Cover the motor that stands out behind a moving head, keep hands off it, and let its heat out.

Datum: the back face of the head's upright plate, at mid-width; heights from the beam's middle. Seen from the front:
- Motor: 56.4 mm square, centred 9 mm left at height 131, reaching 98 mm back. Its plug reaches 29 mm to the right. It slides up to 2.5 mm up or down to tension its belt.
- The head's front cover is 80 mm wide; match it.
- The plate has M3 threads 14 mm to each side at height 174.5.
- A second head may pass behind: stay within 112 mm.
- A cable chain lies below, its top at height 73.
- Leads enter from the right, 72 mm back at height 147, in a bundle up to 30 × 16 mm. A rubber edge trim lines their opening and takes 1 mm all round.
- A bracket for the chain's end bolts to the right side with two M3 screws, 63 and 81 mm back at height 121.5.

It must come off with the motor in place. We need 600 a year.

One blank of 1.5 mm steel DC01, laser cut and folded, gives top, back, two sides and a front flange. At 600 a year this needs no forming tool. The corners stay open by a small gap, so the bends do not collide. White powder coating finishes it.

The hood is 80 mm wide and 108 mm deep, 4 mm short of the limit. Inside, the motor has 1.3 mm on its near side, 4.3 mm above and 8.5 mm behind. Slid right up to tension its belt, it still has 1.8 mm above.

The flange rises 15 mm above the top and takes the two plate screws. The bottom is open, so the hood lifts off over the motor, once the chain's end is unbolted and the leads are unplugged and drawn out of their closed window. Its lower edge, at height 94, passes 21 mm above the chain.

Four rows of slots in the back and both sides let warm air out. They are 6 mm wide in the back and on the right, and 4 mm on the left. On the right they are only 36 mm long, to leave room for a 34 × 18 mm lead window and the bracket's holes.

The left slots are narrower because the motor lies only 2.8 mm behind the outer face there. ISO 13857 asks for 10 mm behind a 6 mm slot, which would be 7.2 mm short; behind a 4 mm slot 2 mm is enough. At the back and on the right the motor lies at least 10 mm deep.

From below, the hood alone does not keep hands off. A hand fits into the 44 mm between hood and beam and can touch the motor's hot underside, 9 mm above the lower edge. The hood's bottom stays open for the motor and the leads, so a hot-surface warning sign, 50 mm wide, is stuck on the top after coating.

A sign only warns, so the designer of the head's upright plate is asked for a separate plate that closes the way from below:
- It is of 1.5 mm sheet, 80 × 108 mm, and lies 2 mm under the hood.
- A flange folded down at its front takes two M3 screws. They need new threads in the back of the upright plate, 6 mm deep, 14 mm to each side at height 80. There it stays when the hood lifts off.
- It has 4 mm slots for air. Slid right down, the motor is still 6 mm above the hood's lower edge, and 2 mm is enough behind such slots.
- A notch from its edge lets out the one 7 mm lead that leaves downward. Beside the lead, no gap over 4 mm may stay open.

Until that plate is on the head, the motor can still be touched from below.

The part in build123d (millimetres):

```python
"""Motor hood. Open below; the chain's cables come in through its +x side. A hot-surface warning sign is stuck on its top after coating."""

import math
from collections import namedtuple
from build123d import *

UP, DOWN, RIGHT, LEFT, BACK, FRONT = (Vector(v) for v in ((0, 0, 1), (0, 0, -1), (1, 0, 0), (-1, 0, 0), (0, 1, 0), (0, -1, 0)))
SIGNS = (-1, 1)
Thread = namedtuple("Thread", "pitch clear bore sink cone")
THREADS = {2.5: Thread(0.45, 2.9, 5, 3, 5.6), 3: Thread(0.5, 3.4, 6.5, 3.5, 6.72), 4: Thread(0.7, 4.5, 8, 4.5, 8.96), 5: Thread(0.8, 5.5, 10, 5.4, 11.2), 6: Thread(1, 6.6, 11, 6.5, 13.44), 8: Thread(1.25, 9, 14, 8.5, 17.92)}
SHEET, BEND_R = 1.5, 1.5
SEAM = 0.3
BEAM_Z = 545
BEAM_H = 100
BEAM_TOP = BEAM_Z + BEAM_H / 2
Window = namedtuple("Window", "w h r wall")
HOOD_WINDOW = Window(34, 18, 4, SHEET)
MODULE_Y = -112
MODULE_W = 80
MODULE_TOP = 180
HOOD_D, HOOD_BOTTOM, HOOD_TOP, HOOD_SCREW_U, HOOD_SCREW_Z = 108, 94, 165, 14, 174.5
HOOD_SLOT_ZS, HOOD_SLOT_W, HOOD_NEAR_SLOT_W = (106, 121, 136, 151), 6, 4  # the near slots lie 2.8 mm in front of the motor
CHAIN_Y = -40
CHAIN_PITCH = 25
CHAIN_H = 22
CHAIN_R = 55
CHAIN_LIFT = 0.6
CHAIN_CARRIED = 6
CHAIN_FALL = 9
CHAIN_Z = BEAM_TOP + CHAIN_LIFT + CHAIN_H / 2
CHAIN_SCREW_Y = 9
CHAIN_END_Z = CHAIN_Z + 2 * CHAIN_R - CHAIN_CARRIED * CHAIN_PITCH * math.sin(math.radians(CHAIN_FALL)) - BEAM_Z
SHELF_Z = CHAIN_END_Z - CHAIN_H / 2 - CHAIN_LIFT
SHELF_SCREW_DROP = 15


def facing(point, way):
    return Location(Plane(origin=point, z_dir=way))


def block(xs, ys, zs, mode=Mode.ADD):
    with Locations(tuple(sum(ends) / 2 for ends in (xs, ys, zs))):
        Box(*(abs(b - a) for a, b in (xs, ys, zs)), mode=mode)


def about(size, middle=0):
    return middle - size / 2, middle + size / 2


def drilled(points, way, d, depth):
    with Locations(*(facing(p, way) for p in points)):
        Cylinder(d / 2, depth, align=(Align.CENTER, Align.CENTER, Align.MAX), mode=Mode.SUBTRACT)


def cleared(points, way, m, depth):
    drilled(points, way, THREADS[m].clear, depth)


def opening(plane, window):
    with BuildSketch(plane) as outline:
        RectangleRounded(window.w, window.h, window.r)
    extrude(outline.sketch, -window.wall, mode=Mode.SUBTRACT)


def bent(plane, middle_line, t=SHEET, r=BEND_R):
    """The section of a folded sheet."""
    with BuildSketch(plane) as section:
        with BuildLine():
            FilletPolyline(*middle_line, radius=r + t / 2)
        trace(line_width=t)
    return section.sketch


HOOD_WINDOW_AT = Plane((MODULE_W / 2 - SHEET, CHAIN_Y - MODULE_Y, CHAIN_END_Z - 1), BACK, LEFT)
SHELF_SCREWS = [(MODULE_W / 2, CHAIN_Y - MODULE_Y + s * CHAIN_SCREW_Y, SHELF_Z - SHELF_SCREW_DROP) for s in SIGNS]

x, y, top, corner = (MODULE_W - SHEET) / 2, HOOD_D - SHEET / 2, HOOD_TOP - SHEET / 2, SHEET + BEND_R + SEAM
with BuildPart() as hood:
    extrude(bent(Plane.YZ, [(SHEET / 2, MODULE_TOP), (SHEET / 2, top), (y, top), (y, HOOD_BOTTOM)]), MODULE_W / 2 - corner, both=True)
    extrude(bent(Plane.XZ.offset(-corner), [(-x, HOOD_BOTTOM), (-x, top), (x, top), (x, HOOD_BOTTOM)]), HOOD_D - 2 * corner, dir=BACK)
    for s in SIGNS:  # pressed down, the sides bear on the edges of the head's front cover, 0.3 mm in front of them
        block(about(SHEET, s * x), (SEAM, corner), (HOOD_BOTTOM, HOOD_TOP - 2 * corner))
    for face, middle, length, width in ((Plane.XZ.offset(-HOOD_D + SHEET / 2), 0, 58, HOOD_SLOT_W), (Plane.YZ.offset(-x), HOOD_D / 2, 76, HOOD_NEAR_SLOT_W), (Plane.YZ.offset(x), 30, 36, HOOD_SLOT_W)):
        with BuildSketch(face):
            with Locations(*((middle, z) for z in HOOD_SLOT_ZS)):
                SlotOverall(length, width)
        extrude(amount=SHEET, both=True, mode=Mode.SUBTRACT)
    opening(HOOD_WINDOW_AT, HOOD_WINDOW)
    cleared(SHELF_SCREWS, RIGHT, 3, SHEET)
    cleared([(s * HOOD_SCREW_U, SHEET, HOOD_SCREW_Z) for s in SIGNS], BACK, 3, SHEET)

result = hood.part
```
